Two of these are needed a year, one for each field robot. It holds a network and satellite positioning unit of 1.5 kg above the frame, on the flat top of a steel beam 80 mm wide. The unit is 165 mm high and is carried by a small plate on the pole's front, whose centre is 415 mm above the beam. The robot shakes on rough ground, up to 5 g, and stands out in the rain.

Shaking puts 1.5 kg x 9.81 x 5 = 74 N at 415 mm, a moment of 31 N m at the foot. The pole's own 1.8 kg adds 88 N at 250 mm, or 22 N m, and the small plate's 0.14 kg another 3 N m, which makes 56 N m. Round tube of 40 x 4 mm has a section modulus of 3,700 mm³ and sees about 15 MPa, so plain S235 does. Thinner tube would carry the load too, but a 4 mm wall is easy to weld to the beam without burning through.

At 40 mm the pole stands well inside the 80 mm beam, with room for a weld all round. It is 500 mm long, so it ends just above the unit, whose top is at 415 + 82.5 = 497.5 mm, and backs it over its full height. The tube is sawn square at both ends; the open top takes a standard plug against rain.

CAD program (CadQuery, mm):

```python
"""Pole."""

import cadquery as cq

POLE_D = 40
POLE_WALL = 4
POLE_L = 500

result = (
    cq.Workplane("XY")
    .circle(POLE_D / 2)
    .circle(POLE_D / 2 - POLE_WALL)
    .extrude(POLE_L)
)
```
